- Needed: 600,000 a year, for a plug released by a strap.
- Job: turn a rearward pull above the plug's head into a lift below it.
- Datum, mm: x forward from the plug's stop, y from middle, z from body underside.
- Head to straddle: 12.2 wide, top z 7.8, bottom z -1.8, rear x -8.8. Its deck falls away at the sides toward the rear. Overall width with pin heads 14.0 at most.
- Pivot: 1.5 pin at x -4.6, z -0.4.
- Stop rib on the head: rear face x -1.3, z 7.8 to 9.2.
- Pulled part: crossbar 8.4 long, held by a Ø1 rivet at x -5.3, z 9.75. An 8 wide strap runs beneath it; the strap's bead reaches forward to x -3.06.
- Lifted part: nibs with undersides at z -0.4, x -1.95 to -0.85, y 6.0 to 6.7 each side.
- Motion 9° back; strap pull up to 25 N at the hard stop.

The width leaves 0.9 mm a side for play, wall and pin head, so this is a sheet part: 0.5 mm quarter-hard 304 strip from a progressive die, with the ears drilled in line. It clears the head by 0.1 mm a side and is 13.4 mm wide.

Two legs run down to 1.6 mm eyes and end in toes 0.05 mm below the nibs. A bridge 1.6 mm wide joins the legs and rests against the rib. Two ears, 8.4 mm apart inside, rise to take the crossbar. All bends have a 0.5 mm inside radius, one thickness.

At 25 N the levers, 9.9 mm above the pin and 3.15 mm ahead of it, put 39 N on each toe. The toe is 1.35 mm deep and loaded 0.8 mm from its root, which gives about 205 MPa against a yield of 515 MPa. The heel is rounded at 1.8 mm so that it hardly drops below the head as the yoke tilts.

The model, in CadQuery:

```python
"""Latch yoke. A saddle over the head that tilts on the pivot pin; its bridge rests against the stop rib."""

import math

import cadquery as cq

PLAY = 0.1
HEAD_W = 13.9
FLANK_W = 12.2
HEAD_DROP = 1.8
RIB_L = 1.3
PIVOT_X = -4.6
PIVOT_Z = -0.4
PIVOT_D = 1.5
WING_FRONT = -0.85
NIB_L = 1.1
YOKE_T, YOKE_Z, YOKE_REAR, BRIDGE_REAR, BRIDGE_FRONT, BRIDGE_R = 0.5, 8, -8.6, -2.9, -RIB_L, 0.6
YOKE_W, EYE_D = FLANK_W + 2 * (PLAY + YOKE_T), PIVOT_D + PLAY
SKIRT, LEG_REAR, LEG_FRONT, LEG_TOP, INSTEP, HEEL_R = 4, -6.5, -3.2, 6.8, 3.5, 1.8
FOOT_END, FOOT_GAP = -1.2, 0.05  # the yoke's toes stand just clear of the rocker's nibs
EAR_REAR, EAR_FRONT, EAR_Y, EAR_TOP, EAR_R = -6.8, -3.8, 4.2, 10.65, 1.4
RAIL_IN, RAIL_OUT = EAR_Y + 2 * YOKE_T + 0.05, YOKE_W / 2 - 2 * YOKE_T - 0.05
BAR_X = -5.3
BAR_Z = 9.75
RIVET_D = 1


def round_edge(body, point, radius):
    """Fillet the edge whose middle is at the point."""
    return body.edges(cq.selectors.NearestToPointSelector(point)).fillet(radius)


def strip(points, t, r, rear, front):
    """A bent strip of thickness t and inside radius r, about its middle line in y and z, from rear to front."""
    (y0, _), (y1, z1), (_, z2) = points
    dy, dz = math.copysign(t / 2, y1 - y0), math.copysign(t / 2, z2 - z1)
    outer, inner = (y1 + dy, z1 - dz), (y1 - dy, z1 + dz)
    body = (
        cq.Workplane("YZ", origin=(rear, 0, 0))
        .polyline([(y0, outer[1]), outer, (outer[0], z2), (inner[0], z2), inner, (y0, inner[1])])
        .close()
        .extrude(front - rear)
    )
    middle = (rear + front) / 2
    body = round_edge(body, (middle, *outer), r + t)
    return round_edge(body, (middle, *inner), r)


def leg_outline():
    """A side of the yoke as x, z and corner radius: from its rear down round the eye and the toe, and up to the bridge."""
    r, toe_top = YOKE_T / 2, PIVOT_Z - FOOT_GAP
    return [(YOKE_REAR, SKIRT, r), (LEG_REAR, SKIRT, 4 * r), (LEG_REAR, -HEAD_DROP, HEEL_R), (FOOT_END, -HEAD_DROP, r), (FOOT_END, toe_top, r),
            (WING_FRONT - NIB_L - 3 * PLAY, toe_top, 2 * r), (LEG_FRONT, INSTEP, 4 * r), (LEG_FRONT, LEG_TOP, r), (BRIDGE_FRONT, LEG_TOP, r)]


t = YOKE_T
leg_y, top = YOKE_W / 2 - t / 2, YOKE_Z + t / 2

side = (
    cq.Workplane("XZ")
    .polyline([(YOKE_REAR, EAR_TOP), *[corner[:2] for corner in leg_outline()], (BRIDGE_FRONT, EAR_TOP)])
    .close()
    .moveTo(PIVOT_X, PIVOT_Z)
    .circle(EYE_D / 2)
    .extrude(-HEAD_W)
)
for x, z, radius in leg_outline():
    side = round_edge(side, (x, HEAD_W / 2, z), radius)
leg = strip([(RAIL_IN, top), (leg_y, top), (leg_y, -HEAD_DROP)], t, t, YOKE_REAR, 0).intersect(side)

ear = (
    strip([(RAIL_OUT, top), (EAR_Y + t / 2, top), (EAR_Y + t / 2, EAR_TOP)], t, t, EAR_REAR, EAR_FRONT)
    .faces(">Z")
    .edges("|Y")
    .fillet(EAR_R)
    .cut(cq.Workplane("XZ", origin=(BAR_X, EAR_Y, BAR_Z)).circle(RIVET_D / 2).extrude(1, both=True))
)

plan = (
    cq.Workplane("XY", origin=(0, 0, YOKE_Z))
    .polyline([(YOKE_REAR, RAIL_IN), (BRIDGE_REAR, RAIL_IN), (BRIDGE_REAR, 0), (BRIDGE_FRONT, 0), (BRIDGE_FRONT, RAIL_OUT), (YOKE_REAR, RAIL_OUT)])
    .close()
    .extrude(t)
)
plan = round_edge(plan, (BRIDGE_REAR, RAIL_IN, top), BRIDGE_R)

result = plan.union(leg).union(ear).mirror("XZ", union=True)
```
